At the end of a prosthetic forearm, 200 times a year, a nylon socket has to receive a bought quick-disconnect wrist coupling, and this part joins the two. Taking the socket's end face as zero and the hand's side as up, the socket offers a bore of 44.2 mm, 15 mm deep; the coupling's insert is 38 mm across, reaches from -13 to +3.8 mm and has four M2.5 threads in its lower face on a 17 mm radius; and a cable plug with a 12 mm body, 2 mm long, comes up from a 16 mm flange at -15 mm. A release collar slides round the joint with a 50.1 mm bore, and its inner lugs come down to +6.3 mm, while the worst load is a 440 N pull with 38 N m of bending.

Everything here is round and concentric, so I turn it from 7075 aluminium and anodise it. The spigot is 44 mm across and fills the socket's bore for 15 mm, with a 0.1 mm glue line. Two grooves, 2 mm wide and 1 mm deep, key the adhesive. Without counting them, 440 N on the remaining 11 mm of length is about 0.3 MPa. The bending presses the nylon with up to 6 x 38,000 / (44 x 15²) = 23 MPa.

A flange of 49.6 mm rests on the socket's face and clears the collar's bore. It is 5.5 mm high, 0.8 mm below the lugs at their lowest. The 38 mm bore holds the insert over its whole length, so the bore takes the bending and the screws mainly the pull, 110 N each. They pass up through a 2 mm floor, countersunk from below, beside a 12 mm hole for the cable plug.

The model, in FreeCAD:

```python
"""Lamination ring. The origin lies on the wrist's bending axis, with +z toward the hand, so the socket's end face is at z = -24."""

import math
import FreeCAD as App
import Part
from FreeCAD import Vector

WRIST_HEIGHT = 24  # socket face to bending axis
SINK = 2.24  # a countersunk head, in thread diameters
RING_D, RING_TOP, RING_SPIGOT_D, RING_BOTTOM, RING_FLOOR = 49.6, -18.5, 44, -39, -37
RING_GROOVES, RING_GROOVE_W, RING_GROOVE_D = (-30, -35), 2, 42
RING_SCREW_R = 17
COUPLING_D = 38
COAX_D = 12


def polar(r, angle):
    return r * math.cos(math.radians(angle)), r * math.sin(math.radians(angle))


RING_SCREWS = [polar(RING_SCREW_R, a) for a in range(45, 360, 90)]


def sunk_hole(thread_d, depth, at):
    """A countersunk hole going up from the point at, with a 90 degree head."""
    r, sink_r = thread_d / 2 + 0.1, SINK * thread_d / 2
    return Part.makeCylinder(r, depth, at).fuse(Part.makeCone(sink_r, r, sink_r - r, at))


def round_bar(d, z0, z1):
    return Part.makeCylinder(d / 2, z1 - z0, Vector(0, 0, z0))


def rims(part, d, *heights):
    """The circular edges of that diameter at those heights."""
    return [e for e in part.Edges if isinstance(e.Curve, Part.Circle) and abs(e.Curve.Radius - d / 2) < 1e-4 and any(abs(e.Curve.Center.z - z) < 1e-4 for z in heights)]


wrist_ring = round_bar(RING_SPIGOT_D, RING_BOTTOM, -WRIST_HEIGHT)
for z in RING_GROOVES:  # keys for the resin
    groove = round_bar(RING_D, z, z + RING_GROOVE_W).cut(round_bar(RING_GROOVE_D, z, z + RING_GROOVE_W))
    wrist_ring = wrist_ring.cut(groove)
wrist_ring = wrist_ring.fuse(round_bar(RING_D, -WRIST_HEIGHT, RING_TOP))
wrist_ring = wrist_ring.cut(round_bar(COUPLING_D, RING_FLOOR, RING_TOP))  # seat of the quick coupling's insert
wrist_ring = wrist_ring.cut(round_bar(COAX_D, RING_BOTTOM, RING_TOP)).removeSplitter()
wrist_ring = wrist_ring.makeChamfer(0.5, rims(wrist_ring, COUPLING_D, RING_TOP) + rims(wrist_ring, RING_D, RING_TOP) + rims(wrist_ring, RING_SPIGOT_D, RING_BOTTOM))
for x, y in RING_SCREWS:
    wrist_ring = wrist_ring.cut(sunk_hole(2.5, 3, Vector(x, y, RING_BOTTOM)))

result = wrist_ring
Part.show(result)
```
